The underside of an electronics case needs a closing plate that also carries the circuit board. The whole case stands flat on a base plate, so nothing may project below.

Measure x to the right from the outer face of the case's left end plate, which is 3 mm thick, and y to the rear from the case's front wall. Between its end plates the case covers x 3 to 137 and y 0 to 138. Its M2 threads are at x 12 and 128, y 3.6 and 134.4. Four M6 bolts pass through to the base at x 44 and 94, y 45 and 95.

The board's underside must stand 5 mm above the base plate. It is held by M3 screws from above at (119.5, 7.5), (75, 24), (59.5, 94) and (119.5, 94), and must be removable from the floor without reaching underneath it. The case is closed on top: to get at the board, the case is unbolted from the base plate and turned over, and floor and board come out together. Plugs are pushed onto it by hand. Dry room, 40 a year.

Everything here is a hole in a flat plate, so it is laser cut from 2 mm 6061-T6, 134 x 138 mm.

The board screws come from above, and a nut below would project and need a hand to hold it, so the threads must stay in the floor. Four 4.2 mm holes take self-clinching M3 standoffs. They end flush underneath and bring the board to 5 mm.

The M2 holes are countersunk from below. An M2 countersink here is about 1 mm deep, so in 2 mm sheet the heads lie flush and half the thickness remains under them.

The four M6 bolts pass through plain 6.6 mm holes. They clamp the floor between case and base, so the thin sheet lies supported and does not have to carry the case.

CAD program (CadQuery, mm):

```python
"""Controller floor."""

import cadquery as cq

CLEAR = {2: 2.4, 2.5: 2.9, 3: 3.4, 4: 4.5, 6: 6.6}  # ISO 273, medium
SUNK_HEAD = 2.24  # ISO 10642: head diameter over thread diameter
CASE_W = 140
CASE_D = 138
CASE_END = 3
CASE_FLOOR = 2
CASE_BOLTS = [(x, y) for x in (44, 94) for y in (45, 95)]
CASE_FLOOR_SCREWS = [(x, y) for x in (12, CASE_W - 12) for y in (3.6, CASE_D - 3.6)]
PCB_SCREWS = [(119.5, 7.5), (75, 24), (59.5, 94), (119.5, 94)]

floor = (
    cq.Workplane("XY")
    .moveTo(CASE_W / 2, CASE_D / 2)
    .rect(CASE_W - 2 * CASE_END, CASE_D)
    .extrude(CASE_FLOOR)
    .faces(">Z")
    .workplane(origin=(0, 0, 0))
    .pushPoints(CASE_BOLTS)
    .hole(CLEAR[6])
    .faces(">Z")
    .workplane(origin=(0, 0, 0))
    .pushPoints(PCB_SCREWS)
    .hole(4.2)  # self-clinching standoffs M3
    .faces("<Z")
    .workplane(origin=(0, 0, 0))
    .pushPoints([(x, -y) for x, y in CASE_FLOOR_SCREWS])  # y is flipped, seen from below
    .cskHole(CLEAR[2], SUNK_HEAD * 2, 90)
)

result = floor
```
